Hold down a 2.8 kg battery pack in the base of a mobile robot, including when the robot is knocked or laid on its side; count on 5 g, or 137 N. The pack is 130 wide, 170 long and 90 mm high, and carries a foam pad on top, 150 mm long, that is 3 mm thick and should be squeezed to 2. It stands on a steel floor with four M4 threads, 15 mm to either side of the pack's middle and 98 mm ahead of and behind it. Measured from the same middle, there is room for 66 mm sideways, where upturned edges of the floor, 20 mm high, already hold the pack, for 109 mm lengthwise, and for 115 mm above the floor. The base is dry. Yearly need: 100.

A hat-shaped strap over the pack's length reaches all four threads with one piece. I cut it from 1.5 mm mild steel, fold it four times and zinc-plate it.

The inside height is 90 + 2 = 92 mm, so tightening the feet onto the floor squeezes the foam by exactly its third, and no one has to judge the tension. The legs stand 1 mm clear of the pack at each end, for its tolerance.

The strap is 50 mm wide, which takes the two screws 30 mm apart with 10 mm from each hole's centre to the edge. When the pack pulls straight up, the strap bends most in the middle of its top. Counted as a beam on free ends, the top takes 69 N × 49 mm, from a leg to the middle of half the pad; over a section of 50 × 1.5² / 6 = 19 mm³ that gives 180 MPa, against a yield of 235. Each foot bends most at its screws, where the holes leave 41 mm of width: 69 N × 11 mm over 41 × 1.5² / 6 = 15.4 mm³ gives 49 MPa. The feet end 8 mm beyond the screws, at 106 mm. The screw heads sit 5 mm clear of the bends.

The part in CadQuery (millimetres):

```python
"""Battery strap, drawn upside down: the outside of its top lies on z = 0, and the feet's undersides at z = 93.5. The pack's length runs along y."""

import cadquery as cq

BATTERY = (130, 170, 90)
STRAP_T = 1.5
STRAP_W = 50
STRAP_HOLES = (15, 98)
BATTERY_PLAY = 1
PAD_FITTED = 2

t, half, height = STRAP_T, BATTERY[1] / 2 + BATTERY_PLAY + STRAP_T, BATTERY[2] + PAD_FITTED + STRAP_T
end = STRAP_HOLES[1] + 8

# every bend has a radius of one thickness
strap = (
    cq.Workplane("YZ")
    .lineTo(half - 2 * t, 0)
    .tangentArcPoint((2 * t, 2 * t))
    .lineTo(half, height - 2 * t)
    .tangentArcPoint((t, t))
    .lineTo(end, height - t)
    .lineTo(end, height)
    .lineTo(half + t, height)
    .tangentArcPoint((-2 * t, -2 * t))
    .lineTo(half - t, 2 * t)
    .tangentArcPoint((-t, -t))
    .lineTo(0, t)
    .close()
    .extrude(STRAP_W / 2, both=True)
    .edges("|Z and >Y")
    .fillet(5)
    .mirror("XZ", union=True)
)

holes = (
    cq.Workplane("XY")
    .workplane(offset=height - 2 * t)
    .rect(2 * STRAP_HOLES[0], 2 * STRAP_HOLES[1], forConstruction=True)
    .vertices()
    .circle(4.5 / 2)
    .extrude(3 * t)
)

result = strap.cut(holes)
```
